The last shaft of a small servo carries the user's arm and 0.108 N m at stall; 20,000 a year. Heights run from the boss it stands on: below is a 2.80 mm guide bore, in which a slit D-shaft, 1.5 across with its flat 0.45 off-axis, reaches up to −0.7 and must turn without play; above, a 4×7×2 ball bearing lies from 4 to 6, and a 25-tooth spline, 3.9 over its tips and 3.45 at its roots, must stand from 7.5 to 10.6 with an M2 arm screw. A 10-tooth pinion of module 0.3 and +0.4 shift drives it at 3 to 1 from 6.0 mm away, a 7.26 wheel on that axis passes at 2.4, a 1 mm stop pin goes 3 mm off-axis, a quarter turn anticlockwise from the D-shaft's flat as seen from the arm, and the shop's finest hob is module 0.3.

Gear, shaft and spline are one piece, so no joint can loosen under the arm. The spline's pitch is only 3.675 / 25 = 0.147 mm in module terms, too fine for the hob. The blank is therefore metal injection moulded in stainless steel 420 with the spline and the D-shaped hole in it. The 30 gear teeth are hobbed, and after hardening, hub and journal are ground true to them.

The hub is 2.77 mm, 0.03 free in its guide. The journal is 3.99 mm, so the bearing slides off by hand. Between them a 4.4 mm collar ends 0.1 below the bearing and catches a pull on the arm, while the wheel's underside takes a push.

The D-hole is 0.05 mm tight across the shaft's slit, so both legs spring in and leave no play. A funnel 1.5 mm long guides them and gives them room to bend. The stop pin's hole goes through the wheel between collar and teeth.

The model, in build123d:

```python
"""Output gear."""

import math
from build123d import *

HEIGHT = 29.6
LEAD_IN = 0.3
STAGES = [(0.15, 10, 43), (0.15, 12, 52), (0.3, 9, 23), (0.3, 10, 30)]
PRESSURE_ANGLE, SHIFTS = 20, [0.4, 0.65, 0.4, 0.4]  # pinions are shifted out and wheels in
PINION_ADDENDUM = 0.9  # modules; it leaves a land on the pinions' tips
DEDENDUM = 1.25
WHEEL_ADDENDA = [1, 0.95, 1, 1]  # modules; the short tips of gear 2 leave room for the moulded centres to close in
BACKLASH = [0.04, 0.04, 0.04, 0.03]  # for moulded centres
PINION_THINNING = [0.02, 0.015, 0.02, 0.015]  # the rest of the backlash comes off the wheels; pinion 1 gives less, to keep the land on its tips
END_PLAY = 0.1
TOOTH_CHAMFER = 0.12
HUB_Z, HUB_BORE, HUB_PLAY = 16.5, 2.8, 0.03  # the deck is reamed and the hub is ground
HUB_D = HUB_BORE - HUB_PLAY
OUTPUT_Z, OUTPUT_FACE = 19, 2.1
COLLAR_D = 4.4
JOURNAL_TOP = 26.5
JOURNAL_D = 3.99  # slides in the bearing, so that the cover lifts off the gears by hand
SPLINE_D, SPLINE_ROOT, SPLINE_TEETH, SPLINE_CHAMFER = 3.9, 3.45, 25, 0.25  # 25-tooth micro servo spline
ARM_THREAD, ARM_PITCH, ARM_SINK = 2, 0.4, 2.3  # M2 arm screw
ARM_THREAD_DEPTH, ARM_DRILL_DEPTH = 4.5, 5.8
KEY_DEPTH, KEY_MOUTH_D, KEY_FUNNEL_L = 2.2, 1.9, 1.5  # the D-shaped hole for the potentiometer's shaft; the funnel leaves its legs free to bend
KEY_PLAY, KEY_PRESS = 0.07, 0.05  # free along the shaft's slit, and tight across it: both legs spring in alike and slide without lost motion
STOP_RADIUS = 3
STOP_HOLE = 1.05
BEARING_Z = 23
COLLAR_TOP = BEARING_Z - END_PLAY
POT_SHAFT_D = 1.5
POT_FLAT = 0.45
UP = (Align.CENTER, Align.CENTER, Align.MIN)


def level(z):
    return Plane.XY.offset(z)


def polar(radius, angle):
    return radius * math.cos(angle), radius * math.sin(angle)


def tip_radius(stage, pinion=False):
    module, small, large = STAGES[stage]
    return module * (small / 2 + SHIFTS[stage] + PINION_ADDENDUM if pinion else large / 2 - SHIFTS[stage] + WHEEL_ADDENDA[stage])


def tooth_thinning(stage, pinion=False):
    return PINION_THINNING[stage] if pinion else BACKLASH[stage] - PINION_THINNING[stage]


def gear_outline(module, teeth, shift, thinning, tip_r, dedendum=DEDENDUM, root_fillet=None):
    """Involute spur teeth, the first one on +x. A root is one round, or a flat between two fillets."""
    pitch_r, alpha, step = module * teeth / 2, math.radians(PRESSURE_ANGLE), 2 * math.pi / teeth
    base_r, root_r = pitch_r * math.cos(alpha), pitch_r - module * (dedendum - shift)
    thickness = module * (math.pi / 2 + 2 * shift * math.tan(alpha)) - thinning

    def half_angle(radius):
        roll = math.acos(min(1, base_r / radius))
        return thickness / (2 * pitch_r) + (math.tan(alpha) - alpha) - (math.tan(roll) - roll)

    foot_r = root_r + (root_fillet or 0.25) * module  # the root is rounded within the tip clearance
    flank = [(r, half_angle(r)) for r in (foot_r + k / 4 * (tip_r - foot_r) for k in range(5))]
    foot, tip = flank[0][1], flank[-1][1]
    root = [(foot_r, foot), (root_r, step / 2), (foot_r, step - foot)]
    if root_fillet:
        fillet_r = root_fillet * module
        corner = [(foot_r - fillet_r * math.sin(t), foot + fillet_r * (1 - math.cos(t)) / root_r) for t in (0, math.pi / 4, math.pi / 2)]
        root = [*corner, root[1], *[(r, step - a) for r, a in reversed(corner)]]
    with BuildSketch() as outline:
        with BuildLine():
            for k in range(teeth):
                at = k * step
                for side in (-1, 1):
                    for arc in (flank[:3], flank[2:]):
                        ThreePointArc(*[polar(r, at + side * a) for r, a in arc])
                ThreePointArc(polar(tip_r, at - tip), polar(tip_r, at), polar(tip_r, at + tip))
                for first in range(0, len(root) - 1, 2):
                    ThreePointArc(*[polar(r, at + a) for r, a in root[first:first + 3]])
        make_face()
    return outline.sketch


def turned(profile):
    """The body of revolution of a profile of (radius, z) that starts and ends at its end faces."""
    with BuildPart() as body:
        with BuildSketch(Plane.XZ):
            Polygon((0, profile[0][1]), *profile, (0, profile[-1][1]), align=None)
        revolve(axis=Axis.Z)
    return body.part


def spline():
    """Straight serrations with a chamfered end; z = 0 is the underside of the output gear."""
    foot, top, step = JOURNAL_TOP - OUTPUT_Z, HEIGHT - OUTPUT_Z, 2 * math.pi / SPLINE_TEETH
    tooth = ((SPLINE_ROOT, -0.42), (SPLINE_D, -0.1), (SPLINE_D, 0.1), (SPLINE_ROOT, 0.42))
    end = SPLINE_D / 2 - SPLINE_CHAMFER
    with BuildPart() as teeth:
        with BuildSketch(level(foot)):
            Polygon(*[polar(d / 2, (k + share) * step) for k in range(SPLINE_TEETH) for d, share in tooth], align=None)
        extrude(amount=top - foot)
        add(turned([(end + 1, foot), (end + 1, top - 1), (end, top)]), mode=Mode.INTERSECT)
    return teeth.part


def key_hole():
    """D-shaped, with a funnel. Its flat lies a quarter turn from the stop pin, so the wiper is at mid-track when the output is centred."""
    radius, flat, hub = (POT_SHAFT_D + KEY_PLAY) / 2, POT_FLAT - KEY_PRESS / 2, HUB_Z - OUTPUT_Z
    with BuildPart() as room:
        with BuildSketch(level(hub)):
            with Locations((0, (KEY_PLAY + KEY_PRESS) / 2)):
                Circle(radius)
            with Locations((0, flat)):
                Rectangle(2 * radius, radius, align=(Align.CENTER, Align.MIN), mode=Mode.SUBTRACT)
        extrude(amount=KEY_DEPTH)
        with Locations((0, 0, hub)):
            Cone(KEY_MOUTH_D / 2, KEY_MOUTH_D / 2 - 2 * LEAD_IN, KEY_FUNNEL_L, align=UP)
    return room.part


def output_blank(stock=0):
    """The output gear before its teeth and round holes are cut; stock is left on hub and journal for grinding."""
    # Moulded, since the spline is too fine for the hob
    hub, collar, top = HUB_Z - OUTPUT_Z, COLLAR_TOP - OUTPUT_Z, JOURNAL_TOP - OUTPUT_Z
    hub_r, journal, tip_r = HUB_D / 2 + stock, JOURNAL_D / 2 + stock, tip_radius(3)
    with BuildPart() as blank:
        add(turned([(HUB_D / 2 - LEAD_IN, hub), (hub_r, hub + LEAD_IN + stock), (hub_r, 0), (tip_r - TOOTH_CHAMFER, 0), (tip_r, TOOTH_CHAMFER),
                    (tip_r, OUTPUT_FACE - TOOTH_CHAMFER), (tip_r - TOOTH_CHAMFER, OUTPUT_FACE), (COLLAR_D / 2, OUTPUT_FACE), (COLLAR_D / 2, collar),
                    (journal, collar), (journal, top - LEAD_IN), (SPLINE_D / 2 + 0.01, top)]))
        add(spline())
        add(key_hole(), mode=Mode.SUBTRACT)
    return blank.part


module, _, teeth = STAGES[3]
with BuildPart() as gear:
    add(output_blank())
    with BuildSketch():  # the tooth gaps
        Circle(tip_radius(3) + 2 * module)
        add(gear_outline(module, teeth, -SHIFTS[3], tooth_thinning(3), tip_radius(3) + module / 10), mode=Mode.SUBTRACT)
    extrude(amount=OUTPUT_FACE, mode=Mode.SUBTRACT)
    with Locations((0, 0, HEIGHT - OUTPUT_Z)):
        CounterSinkHole(ARM_THREAD / 2, ARM_SINK / 2, ARM_THREAD_DEPTH, 90)
        Hole((ARM_THREAD - ARM_PITCH) / 2, ARM_DRILL_DEPTH)
    with Locations((-STOP_RADIUS, 0, OUTPUT_FACE)):
        Hole(STOP_HOLE / 2)

result = gear.part
```
